An air cylinder pushes this toothed bar past a pinion, which swings a handling arm through 74°.

Datum: pinion axis and the gear case's underside; bar at mid travel, x along it.
- Pinion: module 2, 40 teeth, 20°, teeth from z = 21 to 45.
- Case channel: floor z = 18, lid z = 48, back wall y = 60.1; 75 mm free either side of the middle.
- Travel 25.8 mm each way.
- Piston rod with M10 thread, 15 long, at the +x end, y = 51, z = 29; up to 880 N.
- A shock absorber meets the other end at the same height.
- An 8 mm pin rises at y = 51 from below the floor to z = 24 and must hold the arm at its parking angle. It then stands 5.6 mm from the bar's middle, toward the rod.
- 50 a year, many swings a day.

The teeth see the cylinder's full 880 N at every swing. On 24 mm of face that is about 880 / (24 x 2 x 0.48) = 38 MPa of bending, so wear matters more than strength. I mill the bar from C45, cut the teeth and harden them by induction.

The channel guides the bar, which is why it is 29.9 tall and backs onto the wall with 0.1 mm to spare. No other guide is needed against the teeth's thrust.

It is 14 pitches long, 88 mm. At either end of travel 18 mm still lies beyond the pinion's centre line, so the mesh stays complete, and the channel leaves room. Both end corners on the toothed side have a 2 mm chamfer. With square corners the flats that end the row of teeth are too long: at full travel the pinion's next tooth overlaps them by 0.07 mm (its corner reaches 42 x cos 25.0° = 38.07, the flat lies at y = 38), and only the play at the back wall lets it by. The chamfers clear that tooth by about 1 mm, and the last tooth of the bar keeps its full tip.

The M10 thread is in the +x end; the plain end face meets the shock absorber. From below, an 8.1 mm hole takes the pin. It is 7 deep, 1 mm more than the pin enters, and opens to 10 mm at its mouth, so the pin still finds it when the arm stops slightly off.

The model, in CadQuery:

```python
"""High rack."""

import cadquery as cq
from math import pi, radians, tan

PITCH = {3: 0.5, 4: 0.7, 5: 0.8, 6: 1, 8: 1.25, 10: 1.5, 12: 1.75}
RUN = 0.1
SWING = 74
SWING_PARKED = 45
MODULE = 2
TEETH = 40
PITCH_R, BACKLASH, PRESSURE, ROOT_R = MODULE * TEETH / 2, 0.05, radians(20), 0.3 * MODULE
CASE_H = 48
CASE_FLOOR = 18
RACK_TEETH, RACK_BACK, RACK_ROD_Y, RACK_ROD_Z = 14, 60, 51, 29
RACK_L = RACK_TEETH * pi * MODULE
RACK_CHAMFER = 2  # on the end corners beside the teeth: it clears the pinion's next tooth at full travel
PARK_PIN_D = 8
PARK_STROKE = 7
PARK_X = PITCH_R * radians(SWING_PARKED - SWING / 2)


def tapped(size, depth, plane, room=2.5):
    """A blind thread with its core hole, which runs on for room pitches."""
    pitch = PITCH[size]
    core, end = round(size - pitch + 0.001, 1), depth + room * pitch
    return plane.circle(size / 2).extrude(-depth).union(plane.circle(core / 2).extrude(-end))


def rack(park_x):
    """In the swing case's frame, at mid stroke; the park pin rises into the hole underneath."""
    pitch = pi * MODULE
    tip, root = PITCH_R - MODULE, PITCH_R + 1.25 * MODULE
    flank = lambda depth: pitch / 4 + BACKLASH / 2 - depth * tan(PRESSURE)  # half a gap, this far behind the pitch line
    teeth = [(pitch * k + side * flank(depth), PITCH_R + depth) for k in range(1 - RACK_TEETH // 2, RACK_TEETH // 2)
             for side, depth in ((-1, -MODULE), (-1, 1.25 * MODULE), (1, 1.25 * MODULE), (1, -MODULE))]
    body = (
        cq.Workplane("XY", origin=(0, 0, CASE_FLOOR + 0.05))
        .polyline([(-RACK_L / 2, RACK_BACK), (-RACK_L / 2, tip + RACK_CHAMFER), (RACK_CHAMFER - RACK_L / 2, tip), *teeth,
                   (RACK_L / 2 - RACK_CHAMFER, tip), (RACK_L / 2, tip + RACK_CHAMFER), (RACK_L / 2, RACK_BACK)])
        .close()
        .extrude(CASE_H - CASE_FLOOR - 0.1)
        .edges("|Z")
        .filter(lambda e: abs(e.Center().y - root) < 1e-3)
        .fillet(ROOT_R)
    )
    rod_hole = tapped(10, 18, cq.Workplane("YZ", origin=(RACK_L / 2, RACK_ROD_Y, RACK_ROD_Z)))
    park_hole = (
        cq.Workplane("XZ", origin=(park_x, RACK_ROD_Y, CASE_FLOOR + 0.05))
        .polyline([(0, 0), ((PARK_PIN_D + 2) / 2, 0), ((PARK_PIN_D + RUN) / 2, 0.95),
                   ((PARK_PIN_D + RUN) / 2, PARK_STROKE), (0, PARK_STROKE)])
        .close()
        .revolve(360, (0, 0, 0), (0, 1, 0))
    )
    return body.cut(rod_hole).cut(park_hole)


result = rack(PARK_X)
```
